Inside a robot's elbow, a bundle of motor cables passes close to a spinning shaft. Something fixed has to stand between them. Positions run along the shaft from the inner face of its needle bearing.

- Shaft: 16 mm, about 1,000 rpm, never to be touched.
- First support: 20.1 mm bore, from 0 to 4 mm.
- Second support: 20.1 mm bore, from 144 to 153 mm, where a shaft seal begins. The part goes in from this end, before the seal.
- Load: the cables' weight and the rub of a 21 mm bundle.
- It must not press on bearing or seal.
- Quantity: 150 a year.

The two bores already line up, so a plain length of tube does the job, and a saw is the only machine it needs.

Between the 16 mm shaft and the 20.1 mm bores there are 2.05 mm a side. A tube of 20 × 18 mm splits that into 1 mm of wall and 1 mm of air. Its 0.05 mm gap in the bores lets it slide in and leaves room for retaining compound.

Between bearing and seal lie 153 mm. At 152 mm the tube leaves half a millimetre free at each end, and it still sits 3.5 mm deep in the short bore. Aluminium 6061 is stiff enough for cables over the 140 mm span.

The model, in build123d:

```python
"""Shaft guard. z runs from the tube's own end, which lies 0.5 mm along the shaft from the needle bearing's inner face."""

import math
from collections import namedtuple
from functools import cache
from typing import NamedTuple
from build123d import *

Facing = namedtuple("Facing", "face outline high band", defaults=(6, 0))
Pocket = namedtuple("Pocket", "face outline depth cored fit mouth", defaults=(0, False, 0))  # a seal's seat opens to its mouth in a cone
FineThread = namedtuple("FineThread", "face spots d pitch depth")  # tapped in milled bores
Spigot = namedtuple("Spigot", "face outline high band")  # a band milled down to the face, all round a disc that is left standing
Turned = namedtuple("Turned", "outside inside grooves", defaults=((), ()))
DRILL_POINT = 140
LEAD_IN = 0.4
SEAL_LEAD_IN = 30  # degrees
BEARING_GRIP = 0.01  # k5 journals, N7 seats


class Ring(NamedTuple):
    bore: float
    od: float
    width: float

    @property
    def journal(self):
        return self.bore + BEARING_GRIP

    @property
    def seat(self):
        return self.od - BEARING_GRIP


def polar(radius, angle, centre=(0, 0)):
    return (centre[0] + radius * math.cos(math.radians(angle)), centre[1] + radius * math.sin(math.radians(angle)))


def stepped(start, *lands, bore=False, edge=0.5):
    """The profile (diameter, z) of lands (diameter, z of its end), with a chamfer on each corner that stands out."""
    way, points = (-1 if bore else 1), []
    for k, (d, end) in enumerate(lands):
        first, last = (edge if j in (-1, len(lands)) else min(edge, way * (d - lands[j][0]) / 2) for j in (k - 1, k + 1))
        points += [(d - 2 * way * first, start), (d, start + first)] if first > 0 else [(d, start)]
        points += [(d, end - last), (d - 2 * way * last, end)] if last > 0 else [(d, end)]
        start = end
    return [p for k, p in enumerate(points) if k == 0 or math.dist(p, points[k - 1]) > 1e-6]


def tip_diameter(gear):
    return gear.module * (gear.teeth + 2)


def bearing_to(a, b):
    return math.degrees(math.atan2(b[1] - a[1], b[0] - a[0]))


GUARD = Ring(18, 20, 152)


def band(face, outline, lift=0):
    """The closed wire of an outline on a face."""
    if len(outline) == 1:
        return Wire.make_circle(outline[0][2], Plane(face._replace(out=1).seat(outline[0], lift * face.out)))
    normals = [bearing_to(a, b) - math.degrees(math.acos((a[2] - b[2]) / math.dist(a[:2], b[:2]))) for a, b in zip(outline, outline[1:] + outline[:1])]
    edges = []
    for k, corner in enumerate(outline):
        after, start = outline[(k + 1) % len(outline)], normals[k - 1]
        arc = [face.point(polar(corner[2], start + (normals[k] - start) % 360 * share, corner), lift) for share in (0, 0.5, 1)]
        edges += [Edge.make_three_point_arc(*arc), Edge.make_line(arc[2], face.point(polar(after[2], normals[k], after), lift))]
    return Wire(edges)


def section_edges(points):
    """Edges in the XZ plane through (diameter, z); a third number rounds that corner."""
    corners = [Vector(p[0] / 2, 0, p[1]) for p in points]
    edges, here = [], corners[0]
    for k, corner in enumerate(corners[1:], 1):
        if len(points[k]) == 3:
            back, on = (corners[k - 1] - corner).normalized(), (corners[k + 1] - corner).normalized()
            half, radius = math.radians(back.get_angle(on) / 2), points[k][2]
            first, last = corner + back * (radius / math.tan(half)), corner + on * (radius / math.tan(half))
            edges += [Edge.make_line(here, first), Edge.make_three_point_arc(first, corner + (back + on).normalized() * (radius / math.sin(half) - radius), last)]
            here = last
        else:
            edges.append(Edge.make_line(here, corner))
            here = corner
    return edges


def spun(points):
    """A closed profile (diameter, z), revolved about z."""
    return Solid.revolve(Face(Wire(section_edges([*points, points[0]]))), 360, Axis.Z)


def tube(bore, od, z0, z1):
    return spun([(bore, z0), (od, z0), (od, z1), (bore, z1)])


def turn(blank):
    """Revolves a turned piece in the part being built, and cuts its grooves."""
    z0, z1, inside = blank.outside[0][1], blank.outside[-1][1], list(blank.inside)
    back = [(0, z1)] * (not inside or inside[-1][1] < z1) + inside[::-1] + [(0, z0)] * (not inside or inside[0][1] > z0)
    revolve(Face(Wire(section_edges([*blank.outside, *back, blank.outside[0]]))), Axis.Z)
    for root, start, end in blank.grooves:
        add(tube(root, root + 12, start, end), mode=Mode.SUBTRACT)


def hole_tool(holes):
    """What drill, tap, reamer, countersink and counterbore take away at one spot."""
    d, deep = (holes.d - 0.2, holes.depth + 1) if holes.ream else (holes.d, holes.depth)
    points = [(0, -deep - d / 2 / math.tan(math.radians((holes.point or DRILL_POINT) / 2))), (d, -deep)]
    if holes.tap or holes.ream:
        reach = min(holes.thread or holes.depth, deep - 0.1)
        points += [(d, -reach), (holes.tap or holes.d, -reach)]
    mouth = points[-1][0]
    if holes.sink:
        points += [(mouth, (mouth - holes.sink) / 2), (holes.sink + 2, 1)]
    elif holes.cbore:
        points += [(mouth, 0), (holes.cbore, 0), (holes.cbore, holes.above)]
    else:
        points += [(mouth, 1)]
    return spun([*dict.fromkeys(points), (0, points[-1][1])])


def machine(cuts):
    """Cuts faces, pockets and holes in the part being built."""
    for cut in cuts:
        if isinstance(cut, Facing):
            extrude(Face(band(cut.face, cut.outline)), cut.high, cut.face.way, mode=Mode.SUBTRACT, clean=False)
        elif isinstance(cut, Spigot):
            d = 2 * cut.outline[0][2]
            add(cut.face.seat(cut.outline[0]) * tube(d, d + 2 * cut.band, 0, cut.high), mode=Mode.SUBTRACT, clean=False)
        elif isinstance(cut, Pocket) and cut.fit:
            d = 2 * cut.outline[0][2]
            lead_in = [(d, (d - cut.mouth) / 2 / math.tan(math.radians(SEAL_LEAD_IN))), (cut.mouth, 0), (cut.mouth, 1)] if cut.mouth else [(d, -LEAD_IN), (d + 2 * LEAD_IN + 2, 1)]
            seat = spun([(0, -cut.depth), (d, -cut.depth), *lead_in, (0, 1)])
            add(cut.face.seat(cut.outline[0]) * seat, mode=Mode.SUBTRACT, clean=False)
        elif isinstance(cut, Pocket):
            extrude(Face(band(cut.face, cut.outline, 1)), cut.depth + 1, -cut.face.way, mode=Mode.SUBTRACT, clean=False)
        else:
            with Locations(*[cut.face.seat(spot) for spot in cut.spots]):
                add(tube(0, cut.d, -cut.depth, 1) if isinstance(cut, FineThread) else hole_tool(cut), mode=Mode.SUBTRACT, clean=False)


def flank(module, teeth, backlash):
    """Points (radius, half the tooth's angle in degrees) from root to tip, as a hob of 20 degrees leaves them."""
    pitch, pressure, corner = module * teeth / 2, math.radians(20), 0.3 * module
    base, thick = pitch * math.cos(pressure), math.pi * module / 4 - backlash / 2
    sunk = 1.25 * module - corner
    across = thick + sunk * math.tan(pressure) + corner / math.cos(pressure)
    points = []
    for lean in map(math.radians, (0, 40, 58, 70)):
        x, y = sunk * math.tan(lean) + corner * math.sin(lean), pitch - sunk - corner * math.cos(lean)
        points.append((math.hypot(x, y), (across + sunk * math.tan(lean)) / pitch - math.atan2(x, y)))
    low = max(points[-1][0], base)
    for share in (0.15, 0.4, 0.7, 1):
        radius = low + share * (pitch + 1.05 * module - low)
        angle = math.acos(base / radius)
        points.append((radius, thick / pitch + math.tan(pressure) - pressure - math.tan(angle) + angle))
    return [(radius, math.degrees(angle)) for radius, angle in points]


def hob(gear):
    """Cuts the tooth gaps in the part being built; one tooth points along x."""
    half = 180 / gear.teeth
    sides = [[Vector(*polar(r, half + way * (half - a)), gear.z0) for r, a in flank(gear.module, gear.teeth, gear.thinned * gear.module)] for way in (-1, 1)]
    beyond = Vector(*polar(tip_diameter(gear) / 2 + gear.module, half), gear.z0)
    gap = Face(Wire([Edge.make_spline(sides[0]), Edge.make_line(sides[0][-1], beyond), Edge.make_line(beyond, sides[1][-1]), Edge.make_spline(sides[1]), Edge.make_line(sides[1][0], sides[0][0])]))
    with PolarLocations(0, gear.teeth):
        add(Solid.extrude(gap, (0, 0, gear.z1 - gear.z0)), mode=Mode.SUBTRACT, clean=False)


def broach(keyway, length):
    Box(keyway.reach, keyway.width, length, align=(Align.MIN, Align.CENTER, Align.MIN), mode=Mode.SUBTRACT)


def turned_piece(blank, cuts=(), gear=None, keyway=None):
    with BuildPart() as piece:
        turn(blank)
        machine(cuts)
        if keyway:
            broach(keyway, blank.outside[-1][1])
        if gear:
            hob(gear)
    return piece.part


@cache
def ring(size, edge=0.5):
    """A washer, bush, seal or dowel pin."""
    return turned_piece(Turned(stepped(0, (size.od, size.width), edge=edge), stepped(0, (size.bore, size.width), bore=True, edge=0) if size.bore else ()))


result = ring(GUARD, 0)
```
